An eight-sided card limb needs its outer skin. Four strips, each 0.5 mm thick, already run along it on every second flat. Between them lie four bare gaps, and your piece covers one gap.

From the limb's root, the card runs from 36 to 186 mm and tapers from 88 to 81 mm across flats, with folds rounded to 32 mm. Each gap is centred on a flat. It is 22 mm wide at the root end and 16 mm at the other. One of the four has the card's open seam down its middle, and your piece must hold that shut when the limb is twisted. White patches are stuck on top later.

The surface is seen from close by and should be glossy black. Forty a year, for indoor use.

What closes the gap, and the seam, is the overlap on both sides. A strip 48 mm wide laps its neighbours by about 13 mm at the root end and 16 mm at the elbow end. That is a normal roll width of cloth tape, so the long edges need no trimming even though the limb tapers.

I use black coated cloth tape, 0.5 mm thick, with its own adhesive. The weave carries tension across the seam, which paint alone would not. Each strip is cut to 150 mm, the full length of the card, and curved to the limb over the rounded folds.

All four are identical, so the workshop cuts one shape. Their edges show as long straight ridges, which suits a limb that should look hand-made.

CAD program (CadQuery, mm):

```python
"""Upper arm lap tape."""

import math
import cadquery as cq

TAPE = 0.5
FACETS = 8
UPPER_STRIP = 48
LAP_LAYER = TAPE

# The upper arm, a tapered eight-sided card tube: where it starts and ends, its half width there, and the radius of its folds.
START, END = 36, 186
HALF_START, HALF_END = 44, 40.5
FOLD = 32


def half(x):
    return HALF_START + (HALF_END - HALF_START) * (x - START) / (END - START)


def facet_corners(x, grow):
    """The tube's corners at x, with a flat facing each of the Y and Z directions."""
    radius = (half(x) + grow) / math.cos(math.pi / FACETS)
    angles = [(2 * i + 1) * math.pi / FACETS for i in range(FACETS)]
    return [(radius * math.cos(a), radius * math.sin(a)) for a in angles]


def tube(start, end, grow):
    """The limb's solid, grown outward from the outside of its card."""
    return (
        cq.Workplane("YZ", origin=(start, 0, 0))
        .polyline(facet_corners(start, grow))
        .close()
        .workplane(offset=end - start)
        .polyline(facet_corners(end, grow))
        .close()
        .loft(ruled=True)
        .edges()
        .filter(lambda e: start + 1 < e.Center().x < end - 1)
        .fillet(FOLD + grow)
    )


def strip_outline(width):
    angle = lambda x: math.degrees(width / 2 / (half(x) + TAPE))
    return [(START, -angle(START)), (END, -angle(END)), (END, angle(END)), (START, angle(START))]


layer = LAP_LAYER
outline = strip_outline(UPPER_STRIP)
thick = TAPE

start, end = START - 1, END + 1


def section(depth):
    return [(x, depth * math.tan(math.radians(a))) for x, a in outline]


fan = (
    cq.Workplane("XZ", origin=(0, -5, 0))
    .polyline(section(5))
    .close()
    .workplane(offset=55)
    .polyline(section(60))
    .close()
    .loft(ruled=True)
)

patch = (
    tube(start, end, layer + thick)
    .cut(tube(start - 1, end + 1, layer))
    .intersect(fan)
)

result = patch
```
